- The outboard half of a split rim for a tubeless 13 x 5.00-6 tyre, run at 0.8 bar. The split lets the tyre go on without a machine.
- Datum: the flat face by which this half meets a 1.9 mm spacer.
- Air seal: the spacer is 130 mm across, and a 2.5 mm O-ring round its edge is squeezed against the datum face.
- Tyre: ETRTO code 6. Bead seat 151.6 mm in diameter with a 5 degree taper, flange 174 mm across and 40.35 mm from the datum. The bead must not slip inward.
- Hub: a 39.9 mm nose through the middle; four M8 bolts on a 70 mm circle.
- Other half: four M6 screws on a 118 mm circle, 45 degrees from the bolts.
- Valve: clamp-in, 8.3 mm hole, with a 13 mm flat seal that needs a straight wall. Its stem must pass between the screw heads.
- Worst wheel load 486 N, and as much sideways. Wet, stony ground.
- 400 wanted each year.

A round dish of even thickness suits spinning. It needs one turned former, where pressing would need a set of dies that 400 a year can't repay. Past the hump the dish narrows inside from 144.7 to 143.6 mm, which would lock it on a solid former, so the former is built in segments round a core that draws out first. I use 3 mm 5052 sheet, which spins well and resists corrosion, and powder-coat it.

The flat back has a 40.5 mm hole that slips over the hub's nose. From there the wall turns outward at 148 mm diameter. A hump whose crest is 26 mm from the back keeps the bead on its seat. The tapered seat follows, then the flange.

The valve hole is 14 mm from the back. Its 13 mm seal then covers 7.5 to 20.5 mm, between the end of the bend at 7 mm and the start of the hump's curve at 20.6. Around the rim the hole is midway between a wheel bolt and a rim screw, so the stem passes between their heads.

The bolt and screw holes are 9 and 6.6 mm, drilled in a jig after spinning so that forming can't pull them out of place.

The part in CadQuery (millimetres):

```python
"""Outer rim."""

import math
import cadquery as cq

THIN = 1.9
MEDIUM = 2.28
THICK = 3.04
BEND_R = {THIN: 2, MEDIUM: 3, THICK: 4}
CLEAR = {3: 3.4, 4: 4.5, 5: 5.5, 6: 6.6, 8: 9, 12: 13}
RIM_SEAT_D, RIM_TAPER, RIM_W, RIM_FLANGE_D, RIM_BORE = 151.6, 5, 82.6, 174, 40.5  # ETRTO code 6, 3.25 inch wide, split
RIM_WELL_D, HUMP_AT = 148, (21.5, 25.5, 29)  # foot, crest and toe, before rounding, of the hump that keeps the bead on its seat
WHEEL_PCD, RIM_PCD = 70, 118
VALVE_HOLE, VALVE_AT, VALVE_ANGLE = 8.3, 14, -67.5  # ETRTO hole for a clamp-in valve, midway between a wheel bolt and a rim screw


def bent_section(path, t):
    """The section of a bent strip. path is the mould line of one face, and the metal lies to its left."""
    line, r = [cq.Vector(*p) for p in path], BEND_R.get(t, t)
    ways = [(b - a).normalized() for a, b in zip(line, line[1:])]
    lefts = [cq.Vector(-w.y, w.x) for w in (ways[0], *ways, ways[-1])]
    other = [p + (m + n) * (t / (1 + m.dot(n))) for p, m, n in zip(line, lefts, lefts[1:])]
    line, other = [p.toTuple() for p in line], [p.toTuple() for p in other]
    section = cq.Sketch().polygon([*line, *other[::-1], line[0]])
    for k in range(1, len(line) - 1):
        turns_left = ways[k - 1].cross(ways[k]).z > 0
        for corner, radius in ((line[k], r + t * turns_left), (other[k], r + t * (not turns_left))):
            section = section.vertices(cq.selectors.NearestToPointSelector(corner)).fillet(radius).reset()
    return section


RIM_DEPTH = (RIM_W - THIN) / 2
RIM_TOE_R = RIM_SEAT_D / 2 - (RIM_DEPTH - HUMP_AT[2]) * math.tan(math.radians(RIM_TAPER))
RIM_LINE = [(RIM_BORE / 2, 0), (RIM_WELL_D / 2, 0), *zip((RIM_WELL_D / 2, RIM_SEAT_D / 2, RIM_TOE_R), HUMP_AT),
            (RIM_SEAT_D / 2, RIM_DEPTH), (RIM_FLANGE_D / 2, RIM_DEPTH + 2)]


def rim_half(joint_hole):
    """A spun dish, its back on z = 0."""
    rim = cq.Workplane("XZ").placeSketch(bent_section(RIM_LINE, THICK)).revolve(360, (0, 0, 0), (0, 1, 0))
    holes = (
        cq.Workplane("XY")
        .polarArray(WHEEL_PCD / 2, 0, 360, 4).circle(CLEAR[8] / 2).extrude(THICK)
        .polarArray(RIM_PCD / 2, 45, 360, 4).circle(joint_hole / 2).extrude(THICK)
    )
    return rim.cut(holes)


valve_hole = (
    cq.Workplane("YZ", origin=(RIM_WELL_D / 2, 0, VALVE_AT))
    .circle(VALVE_HOLE / 2)
    .extrude(-2 * THICK)
    .rotate((0, 0, 0), (0, 0, 1), VALVE_ANGLE)
)

result = rim_half(CLEAR[6]).cut(valve_hole)
```
